This cover hides the hips of a toy footballer and slides onto its waist from the front, before the chest goes on above it. In mm from the robot's middle (y forward, z up from the floor), the waist is a block from x = -11 to 11 with its front at y = 60.5; on each side two rails stand out 1.6 from y = 26 to 58 and leave a groove from z = 91.0 to 92.3, while the chest ends at z = 92.4 to 92.8 with the inside of its front wall at y = 61.9, and a pelvis cover ends at z = 87.2. The legs reach out to x = ±32.8 and up to z = 87.3, the right one swings 50° forward about y = 34, z = 76 and then reaches up to z = 89.6, motor housings fill the space behind y = 23, and the arms sweep past outside x = ±39; it takes only knocks, indoors, and 100,000 are needed a year.

Since the cover comes from the front, it is a roof with a slot, open at the back. The roof is 1.1 mm thick and runs in the 1.3 mm groove; the slot is 22.4 mm wide there, so the rails hold 1.4 mm of roof on each side. Two lips stand up behind the chest's front wall, and keep the skirt from sliding out again.

Wings hang down at the sides, about 75 mm apart at their widest, inside the sweep of the arms. Their rear edge stays at y = 24.5 or more, clear of the motor housings. The front is cut away up to z = 87.5 over a width of about 66 mm, because the right leg swings out there. Its highest point, z = 89.6, stays back at y = 36, 1.5 mm under the roof, whose underside is at z = 91.1; where the leg passes the front it lies below z = 80. In front of the waist a short tongue closes the gap above the pelvis.

It is moulded in ABS, which gives a stiff, smooth shell. The sides lean 4° for release, and the parting follows the hem.

The part in FreeCAD (millimetres):

```python
"""Skirt."""

import math
import FreeCAD as App
import Part
from FreeCAD import Vector

THIN_WALL = 1.1
DRAFT = 1
PLAY = 0.2  # between mouldings that lie side by side
CORE_X = 11
SKIRT_TOP, SKIRT_LIP = 92.2, 87.5
SKIRT = [(-37.8, 5, 2), (37.8, 5, 2), (37.8, 58, 2.5), (-37.8, 58, 2.5)]
SKIRT_HEM = [(28, 95), (24.5, 88), (24.5, 81), (37, 69.5), (58.5, 76), (70, 76)]  # (y, z)


def outline(corners, height=0.0, inset=0.0):
    """A closed wire through convex, counterclockwise corners (x, y, radius), moved inward by inset."""
    points, rounds = [Vector(c[0], c[1], height) for c in corners], []
    for before, here, after, corner in zip([points[-1], *points], points, [*points[1:], points[0]], corners):
        come, go = (here - before).normalize(), (after - here).normalize()
        turn = come.getAngle(go)
        inward = Vector(-come.y - go.y, come.x + go.x, 0).normalize()
        tip = here + inward * (inset / math.cos(turn / 2))
        radius = max(corner[2] - inset, 0.25) if len(corner) > 2 and corner[2] else 0
        reach, bulge = radius * math.tan(turn / 2), radius / math.cos(turn / 2) - radius
        rounds.append((tip - come * reach, tip + inward * bulge, tip + go * reach))
    edges = []
    for (start, middle, end), following in zip(rounds, [*rounds[1:], rounds[0]]):
        if (end - start).Length > 1e-6:
            edges.append(Part.Arc(start, middle, end).toShape())
        edges.append(Part.LineSegment(end, following[0]).toShape())
    return Part.Wire(edges)


def rect(a0, a1, b0, b1, radius=0):
    return [(a0, b0, radius), (a1, b0, radius), (a1, b1, radius), (a0, b1, radius)]


def slope(height, angle=DRAFT):
    return abs(height) * math.tan(math.radians(angle))


def pad(corners, start, end, draft=DRAFT, inset=0.0, bevel=None):
    """An upward extrusion that narrows from start to end. Its end can have a bevel (height, width)."""
    knee = end - bevel[0] if bevel else end
    knee_inset = inset + slope(knee - start, draft)
    levels = [outline(corners, start, inset), outline(corners, knee, knee_inset)]
    if bevel:
        levels.append(outline(corners, end, knee_inset + bevel[1]))
    return Part.makeLoft(levels, True, True)


def skirt_skin(inset=0.0):
    return pad(SKIRT, 66, SKIRT_TOP - inset, draft=4, inset=inset, bevel=(3 - inset * 0.6, 2.2))


def skirt_tongue(inset=0.0):
    return pad(rect(-19, 19, 50, 63.6, 2.5), SKIRT_LIP - inset, SKIRT_TOP - inset, draft=2, inset=inset)


def under_skirt():
    """What is cut from below: the hem of the wings, and the arch over the legs."""
    points = [Vector(-50, y, z) for y, z in [*SKIRT_HEM, (70, 50), (0, 50), (0, 95)]]
    hem = Part.Face(Part.makePolygon([*points, points[0]])).extrude(Vector(100, 0, 0))
    profile = Part.Face(outline([(-35.2, 60), (35.2, 60), (33, SKIRT_LIP, 4), (-33, SKIRT_LIP, 4)]))
    profile.rotate(Vector(0, 0, 0), Vector(1, 0, 0), 90)
    profile.translate(Vector(0, 52, 0))
    arch = profile.extrude(Vector(0, 20, 0))
    return [hem, arch]


def skirt_slot():
    return pad(rect(-CORE_X - PLAY, CORE_X + PLAY, 10, 60.7), SKIRT_LIP - 1, SKIRT_TOP, inset=-0.1)


skirt = skirt_skin().fuse(skirt_tongue()).removeSplitter()
skirt = skirt.cut([skirt_skin(THIN_WALL), skirt_tongue(THIN_WALL), *under_skirt()])
lips = [pad(rect(x, x + 3.5, 59.4, 61.3, 0.4), SKIRT_TOP - 0.5, SKIRT_TOP + 2.4) for x in (13.5, -17)]  # lips behind the chest's front
skirt = skirt.fuse(lips).removeSplitter()
skirt = skirt.cut(skirt_slot()).removeSplitter()

result = skirt
Part.show(result)
```
